- Insulates a live brush sleeve from a motor's earthed aluminium housing, and keeps the brush square.
- Datum: motor axis, distances outward along the sleeve.
- Sleeve: brass, 18 mm across, from 24 to 63 mm. It has a flat 7.3 mm from its own axis up to 54.5 mm, and a groove 16.8 mm across from 44 to 47 mm.
- Housing: a 22 mm bore from 46 to 59 mm, then a recess 25 mm across.
- An M3 screw in the housing points at the flat, at 51 mm. Its tip stops 9.6 mm from the sleeve's axis and must stay insulated from the sleeve.
- A flat seal, 21 mm outside, presses on the outer end at 63 mm.
- 176 V; housing at about 105 °C; coolant mist outside.
- The shop needs 6,000 a year.

Bakelite keeps its shape at this temperature and insulates well. It is compression moulded round the brass sleeve, so it fills the groove and grips the flat. Neither needs a separate fixing.

The body tapers by 0.7° for the mould and is 21.75 mm at its widest in the 22 mm bore. Cement fills the play and seals the seat. A 24.4 mm collar rests on the step at 59 mm and fixes the depth. It ends flush with the sleeve at 63 mm, which gives the seal one flat face.

Inside the housing the bush runs on to 40 mm, 6 mm past the metal, to lengthen the surface path from sleeve to housing.

A 3.2 mm pocket takes the screw's tip. Its floor lies 9.3 mm from the sleeve's axis, so 2 mm of bakelite cover the flat and the tip stays 0.3 mm clear. The screw stops rotation without pressing on the insulation.

CAD program (CadQuery, mm):

```python
"""Holder bush. Moulded round the sleeve and cemented into the shield; the lock screw's tip stands in a pocket, over a wall of 2, and keeps the brush square."""

import math
import cadquery as cq

DRAFT_OUT = 0.7
LEAD_IN = 0.5
BRUSH_SEAT_R = 59
BRUSH_BLOCK_R = 46
SLEEVE_D = 18
SLEEVE_FROM = 24
SLEEVE_TO = 63
SLEEVE_GROOVE_D, SLEEVE_GROOVE_W, SLEEVE_GROOVES = 16.8, 3, (30, 44)  # for the lead's clip, and to hold the bush
SLEEVE_FLAT, SLEEVE_FLAT_TO = 7.3, 54.5  # faces the front; it sets the guide square in the mould, and keys the bush
BUSH_D, BUSH_COLLAR_D, BUSH_FROM, BUSH_PLAY, BUSH_POCKET_D, BUSH_POCKET_FLOOR = 22, 24.4, 40, 0.25, 3.2, 9.3
LOCK_SCREW_R = 51


def lean(length, angle):
    return length * math.tan(math.radians(angle))


def ring(bore, outside, height):
    return cq.Workplane("XY").circle(outside / 2).circle(bore / 2).extrude(height)


def sleeve_blank(grooves=SLEEVE_GROOVES):
    """The sleeve's outside, with its flat and its grooves."""
    blank = cq.Workplane("XY", origin=(0, 0, SLEEVE_FROM)).circle(SLEEVE_D / 2).extrude(SLEEVE_TO - SLEEVE_FROM)
    blank = blank.cut(
        cq.Workplane("XY", origin=(-SLEEVE_FLAT - SLEEVE_D, 0, SLEEVE_FROM))
        .box(SLEEVE_D, SLEEVE_D, SLEEVE_FLAT_TO - SLEEVE_FROM, centered=(False, True, False))
    )
    for z in grooves:
        blank = blank.cut(ring(SLEEVE_GROOVE_D, SLEEVE_D + 1, SLEEVE_GROOVE_W).translate((0, 0, z)))
    return blank


def bush_pocket(length):
    return (
        cq.Workplane("YZ", origin=(-BUSH_POCKET_FLOOR, 0, LOCK_SCREW_R))
        .circle(BUSH_POCKET_D / 2)
        .extrude(-length)
    )


seat, inner = (BUSH_D - BUSH_PLAY) / 2, (BUSH_D - BUSH_PLAY) / 2 - lean(BRUSH_SEAT_R - BRUSH_BLOCK_R, DRAFT_OUT)
bush = (
    cq.Workplane("XZ")
    .polyline([(0, BUSH_FROM), (seat - LEAD_IN, BUSH_FROM), (inner, BRUSH_BLOCK_R), (seat, BRUSH_SEAT_R),
               (BUSH_COLLAR_D / 2, BRUSH_SEAT_R), (BUSH_COLLAR_D / 2 - 0.1, SLEEVE_TO), (0, SLEEVE_TO)])
    .close()
    .revolve(360, (0, 0, 0), (0, 1, 0))
    .cut(sleeve_blank())
    .cut(bush_pocket(BUSH_D))
)

result = bush
```
